On each side of a walking toy a toothed wheel turns with the hip cam, drives a second wheel and keeps the leg on its cam. Distances run outward from the cam's end face.

- The cam has a central peg, 2.6 mm across and 4.9 long, and a pin, 3 mm across and 9.9 long, 4.7 mm off centre.
- The leg plate lies 0.2 mm behind the cam's end face and must not come off.
- The second wheel has 36 teeth, module 0.75, tips 28.4 mm across, from 5.3 mm outward. Its axis moves between 27.2 and 27.35 mm away. The ratio is 1:1.
- Another build needs a 15 mm round eccentric on the outside, 1.5 mm off centre toward the pin, and a 2.2 mm peg 10.6 mm off centre on the opposite side.
- An arm passes at 12.8 mm.
- Torque up to 12 N mm, with the motor stalled; it runs at 31 rpm.
- Fitted by hand, dry. 200,000 a year.

The peg holds and the pin drives. Three crush ribs grip the 2.6 mm peg, while the pin's hole is 0.1 mm free, so the two fits don't fight each other. At 12 N mm the pin pushes with 12 / 4.7 = 2.6 N.

The tread is 9 mm wide with 36 teeth of module 0.75. A ring splits it into two rows, and the outer row meets the other wheel. The ring is 25.6 mm across and stays 0.2 mm below that wheel's tips, so side play can't make them scrape.

The ring also lets the mould part between the rows, with each row drafted its own way. ABS, injection moulded, suits the light tooth load of 12 / 13.5 = 0.9 N.

Behind the teeth the wheel is a cup with a rim and web of about 1.2 mm, which avoids sink marks. It covers the leg's plate and keeps it on. The eccentric stands on the web, and the outer peg ends at 12.6 mm, just inside the arm's path.

CAD program (CadQuery, mm):

```python
"""Hip wheel."""

import math
import cadquery as cq

WALL = 1.2
DRAFT = 1
RIB_TIGHT, RELIEF = 0.09, 0.1  # push fits, on the diameter: over the crush ribs, and free between them
RIB_W = 0.3  # a crush rib yields before its boss does; a peg on three of them goes home with 35 N
SEAT = 3  # the plain, gripping end of a peg
LEAD_IN = 0.3
HIP_WHEEL_X = 15.1
CAM_PIN_D, CAM_PIN_R, CAM_PIN_END, CAM_PEG_D, CAM_PEG_END = 3, 4.7, 25, 2.6, 20
TREAD_MODULE, TREAD_TEETH, TREAD_W, TREAD_RING = 0.75, 36, 9, (4.2, 5.1)
TREAD_DEDENDUM, TREAD_RING_D = 1.7, 25.6  # the ring lies under the tips of the other wheel's teeth
RIM_BORE, WEB_Z, WEB_D = 22, 8, 21
HIP_LOBE_D, HIP_LOBE_OFF, HIP_PIN_D, HIP_PIN_R, HIP_PIN_OUT = 15, 1.5, 2.2, 10.6, 3.6
SLOPE = math.tan(math.radians(DRAFT))


def polar(r, degrees):
    return r * math.cos(math.radians(degrees)), r * math.sin(math.radians(degrees))


def drafted(x0, x1, width, z0, z1):
    """A block that narrows on all sides from z0 to z1."""
    narrowing = 2 * abs(z1 - z0) * SLOPE
    return (
        cq.Workplane("XY", origin=((x0 + x1) / 2, 0, z0))
        .rect(x1 - x0, width)
        .workplane(offset=z1 - z0)
        .rect(x1 - x0 - narrowing, width - narrowing)
        .loft(ruled=True)
    )


def turned(profile, x=0):
    """A round feature through (diameter, z), with its axis at x."""
    corners = [(0, profile[0][1]), *((d / 2, z) for d, z in profile), (0, profile[-1][1])]
    return cq.Workplane("XZ").polyline(corners).close().revolve(360, (0, 0, 0), (0, 1, 0)).translate((x, 0, 0))


def post(d, z0, z1, x=0):
    """A drafted boss or core pin, d across at its narrow end z1."""
    return turned([(d + 2 * SLOPE * abs(z1 - z0), z0), (d, z1)], x)


def hole_profile(d, tip, floor):
    """The hole for a peg of d that reaches to tip, cored on to floor."""
    bore = d + RELIEF
    wide = bore + 2 * SLOPE * (tip - SEAT)
    behind = [(bore, tip + 0.3), (bore - 2 * SLOPE * (floor - tip), floor)] if floor - tip > 2.6 else [(bore, floor)]
    return [(wide + 2 * LEAD_IN * 0.7, 0), (wide, LEAD_IN), (bore, tip - SEAT), *behind]


def rib_rows(size, tip, floor):
    """A lead-in, a plain crest for the last of a peg that reaches to tip, and draft from there to the floor."""
    crest, start = size - RIB_TIGHT, tip - SEAT
    return [
        (crest + 1.2, start),
        (crest, start + 0.6),
        (crest, tip + 0.2),
        (crest - 2 * SLOPE * (floor - tip), floor + 1),
    ]


def crush_rib(rows):
    """A narrow rib in a hole, whose crest follows rows of (diameter, z); it takes up the scatter of peg and hole."""
    (d, start), (_, end) = rows[0], rows[-1]
    spread = (end - start) * SLOPE
    return drafted(0.2 - spread, d / 2 + spread, RIB_W + 2 * spread, end, start).cut(turned(rows))


def ribbed_socket(d, tip, floor, count=3):
    """A push fit on crush ribs."""
    hole = turned(hole_profile(d, tip, floor))
    rib = crush_rib(rib_rows(d, tip, floor))
    for k in range(count):
        hole = hole.cut(rib.rotate((0, 0, 0), (0, 0, 1), 30 + 360 * k / count))
    return hole


def teeth(module, count, z=0, backlash=0, thin=0, depth=1.25, height=0.9):
    """A spur gear's section with 20 degree flanks and a tooth on +X, drawn in by thin."""
    pitch_r, angle = module * count / 2, math.radians(20)
    tip, root = pitch_r + module * height - thin, pitch_r - module * depth - thin

    def half(r):
        roll = math.acos(min(pitch_r * math.cos(angle) / r, 1))
        thickness = module * math.pi / 2 - backlash
        return math.degrees(thickness / (2 * pitch_r) + math.tan(angle) - angle - math.tan(roll) + roll - 1.1 * thin / r)

    section = cq.Workplane("XY", origin=(0, 0, z))
    radii = (root, (root + tip) / 2, tip)
    for k in range(count):
        rise, fall = ([polar(r, 360 * k / count + way * half(r)) for r in radii] for way in (-1, 1))
        section = section.lineTo(*rise[0]) if k else section.moveTo(*rise[0])
        section = section.threePointArc(rise[1], rise[2]).lineTo(*fall[2]).threePointArc(fall[1], fall[0])
    return section.close().val()


def toothed_wheel():
    """The cup that both wheels share: two rows of teeth with a ring between them."""
    rows = [(z, abs(z - TREAD_RING[0]) * SLOPE * 0.8) for z in (0, TREAD_RING[0], TREAD_W)]
    sections = [teeth(TREAD_MODULE, TREAD_TEETH, z, backlash=0.14, thin=thin, depth=TREAD_DEDENDUM) for z, thin in rows]
    return (
        cq.Workplane(obj=cq.Solid.makeLoft(sections, True))
        .union(turned([(TREAD_RING_D, z) for z in TREAD_RING]))
        .cut(post(RIM_BORE, 0, WEB_Z - WALL))
        .cut(turned([(WEB_D - 0.6, WEB_Z), (WEB_D, TREAD_W)]))
    )


wheel = (
    toothed_wheel()
    # the eccentric for the other build
    .union(post(HIP_LOBE_D, WEB_Z, TREAD_W, HIP_LOBE_OFF))
    .cut(post(HIP_LOBE_D - 2 * WALL, WEB_Z - WALL, TREAD_W - WALL, HIP_LOBE_OFF))
    .union(post(CAM_PEG_D + 2.4, TREAD_W - WALL, 0))
    .union(drafted(0, CAM_PIN_R, 3.6, TREAD_W - WALL, 0))
    .union(post(CAM_PIN_D + 3.3, TREAD_W - WALL, 0, CAM_PIN_R))
    .union(post(CAM_PIN_D + 2, TREAD_W, CAM_PIN_END - HIP_WHEEL_X + 0.3, CAM_PIN_R))
    # the pin only drives; the peg holds
    .cut(turned(hole_profile(CAM_PIN_D, CAM_PIN_END - HIP_WHEEL_X, TREAD_W + 2), CAM_PIN_R))
    .cut(ribbed_socket(CAM_PEG_D, CAM_PEG_END - HIP_WHEEL_X, TREAD_W - WALL))
    .union(post(HIP_PIN_D, WEB_Z, TREAD_W + HIP_PIN_OUT, -HIP_PIN_R))
)

result = wheel
```
